Two toothed belts leave one gearhead shaft side by side. I want a single pulley design, used twice on the shaft and turned end for end.

Datum: the plane midway between the belts.

- Belts: 8 mm pitch, round teeth, 30 mm wide, centred at ±17. Each needs 22 teeth. Flanges on the wheels' pulleys guide them, with 1.5 mm of play at each edge.
- Shaft: 19 mm, from a shoulder at −42.5 to +37.5, with a 6 × 6 key from −37.5 to +32.5.
- Support bearing: 30 mm bore, 7 mm wide, from +36 to +43. It has to run on the outer pulley, and a washer beyond it clamps the whole stack against the shoulder.

Either belt may take the full 61 N m, a pull of 2.2 kN. The space is closed but can be damp. Each rover takes four, so 100 a year.

Each pulley is a 34 mm toothed rim with a short hub on one side. Back to back, the rims meet at the datum and put both belts on their lines with 2 mm to spare at each edge. One hub rests on the shaft's shoulder and the other carries the bearing.

The hub starts with a 34 mm collar, 2 mm long, for the bearing's inner ring to sit against. Then comes a 30 mm journal, 6.5 mm long. That is half a millimetre shorter than the bearing, so the washer clamps the ring.

Under the journal only 2.3 mm of metal is left at the keyway's corners. The key also presses on the outer pulley with about 87 MPa at full torque. Both speak for steel, so I use C45. The blank is turned and bored, the grooves are drilled and milled, the keyway is broached and the journal ground. Zinc plating follows, with journal and bore masked: 8 µm of zinc would make the journal 16 µm thicker and spoil the bearing's fit. The bare surfaces are oiled.

CAD program (CadQuery, mm):

```python
"""Motor pulley. Two stand back to back on the gearhead's shaft; the outer one's hub runs in the support bearing."""

from math import acos, atan2, cos, degrees, hypot, pi, radians, sin
import cadquery as cq

LEAD = 0.5  # the usual lead-in chamfer
TEETH = 22
BELT_PITCH = 8
BELT_W = 30
CORD = 0.69
PULLEY_D = round(TEETH * BELT_PITCH / pi - 2 * CORD, 2)
GROOVE_W, GROOVE_DEEP, GROOVE_TIP = 5.5, 3.5, 0.8
BELT_STEP = BELT_W + 4
KEY = 6
KEY_HUB = 2.8
SHAFT_D = 19
JOURNAL_D = 30
JOURNAL_L = 6.5
COLLAR_D = 34
COLLAR_L = 2


def polar(radius, angle):
    return cq.Vector(radius * cos(radians(angle)), radius * sin(radians(angle)))


GROOVE_R, TIP_R, TIP_REACH = PULLEY_D / 2 - GROOVE_DEEP + GROOVE_W / 2, PULLEY_D / 2 - GROOVE_TIP, GROOVE_W / 2 + GROOVE_TIP
TIP_ANGLE = degrees(acos((GROOVE_R**2 + TIP_R**2 - TIP_REACH**2) / (2 * GROOVE_R * TIP_R)))  # from a groove's middle to where its rounded tip meets the rim
TIP_CENTRE = polar(TIP_R, TIP_ANGLE)
FLANK = TIP_CENTRE + (cq.Vector(GROOVE_R, 0) - TIP_CENTRE) * (GROOVE_TIP / TIP_REACH)  # where tip and groove meet


def teeth(width):
    """A pulley's rim, with round grooves and rounded tips."""
    r, pitch = PULLEY_D / 2, 360 / TEETH
    # the middle of the rounded tip's arc
    tip = TIP_CENTRE + ((FLANK - TIP_CENTRE) + (polar(r, TIP_ANGLE) - TIP_CENTRE)).normalized() * GROOVE_TIP
    flank_r, flank_angle = hypot(FLANK.x, FLANK.y), degrees(atan2(FLANK.y, FLANK.x))
    tip_r, tip_angle = hypot(tip.x, tip.y), degrees(atan2(tip.y, tip.x))

    rim = cq.Workplane("XY").moveTo(*polar(r, -TIP_ANGLE).toTuple()[:2])
    for k in range(TEETH):
        a = k * pitch
        rim = (
            rim.threePointArc(polar(tip_r, a - tip_angle), polar(flank_r, a - flank_angle))
            .threePointArc(polar(r - GROOVE_DEEP, a), polar(flank_r, a + flank_angle))
            .threePointArc(polar(tip_r, a + tip_angle), polar(r, a + TIP_ANGLE))
            .threePointArc(polar(r, a + pitch / 2), polar(r, a + pitch - TIP_ANGLE))
        )
    return rim.close().extrude(width)


def keyed_bore(bore, length):
    """The cutter for a bore with a lead-in at both ends and a keyway towards +X."""
    hole = (
        cq.Workplane("XZ")
        .polyline([(0, 0), (bore / 2 + LEAD, 0), (bore / 2, LEAD), (bore / 2, length - LEAD), (bore / 2 + LEAD, length), (0, length)])
        .close()
        .revolve(360, (0, 0), (0, 1))
    )
    keyway = cq.Workplane("XY").box(bore / 2 + KEY_HUB, KEY, length, centered=(False, True, False))
    return hole.union(keyway)


COLLAR_END, JOURNAL_R = BELT_STEP + COLLAR_L, JOURNAL_D / 2 + 0.005
JOURNAL_END = COLLAR_END + JOURNAL_L

hub = (
    cq.Workplane("XY", origin=(0, 0, BELT_STEP))
    .circle(COLLAR_D / 2)
    .extrude(COLLAR_L)
    .faces(">Z")
    .workplane()
    .circle(JOURNAL_R)
    .extrude(JOURNAL_L)
    .faces(">Z")
    .edges()
    .chamfer(LEAD)
)

result = teeth(BELT_STEP).union(hub).cut(keyed_bore(SHAFT_D, JOURNAL_END))
```
